The armature of a motor's holding brake has to move 0.28 mm along the shaft, yet turn with it without any play. Design the link between armature and hub. Both offer their fixing points on one 35 mm circle: the armature three 2 mm rivets at 90, 210 and 330 degrees, the hub three M2 screws at 30, 150 and 270 degrees, on arms 5 mm wide. The armature's back is flat from 26.5 to 40 mm across, and the hub's middle is 19 mm. The link must pull the armature back with about 125 N at full stroke, and still with 88 N at 0.20 mm, while it carries 2 N m when the brake holds. 12,000 a year.

A flat ring does both jobs: it bends easily along the shaft and is stiff in its own plane. It is stamped from hard spring-steel strip in one stroke, with all six holes.

Rivets and screws alternate, so the ring works as six short beams, each with about 15 mm free between the clamped heads. At 5.5 mm wide and 0.6 thick, one beam gives 12 x 206,000 x 0.099 / 15³ = 73 N/mm, and six give about 440. That makes 123 N at 0.28 mm and 88 N at 0.20. The bending stress at the edge of the heads is near 460 MPa, which hard strip stands.

The ring runs from 29 to 40 mm across, so it lies wholly on the armature's flat back. Holding torque puts 2 / 0.0175 = 114 N on three points, or 38 N each. The holes are 2.1 mm, and the clamping keeps them from shifting.

The part in CadQuery (millimetres):

```python
"""Leaf spring. 440 N/mm."""

import cadquery as cq

LEAF_OD, LEAF_ID, LEAF_T, LEAF_CIRCLE = 40, 29, 0.6, 35
LEAF_HOLE = 2.1

# three armature rivets and three hub screws, alternating
result = (
    cq.Workplane("XY")
    .circle(LEAF_OD / 2)
    .circle(LEAF_ID / 2)
    .extrude(LEAF_T)
    .copyWorkplane(cq.Workplane("XY"))
    .polarArray(LEAF_CIRCLE / 2, 30, 360, 6)
    .circle(LEAF_HOLE / 2)
    .cutThruAll()
)
```
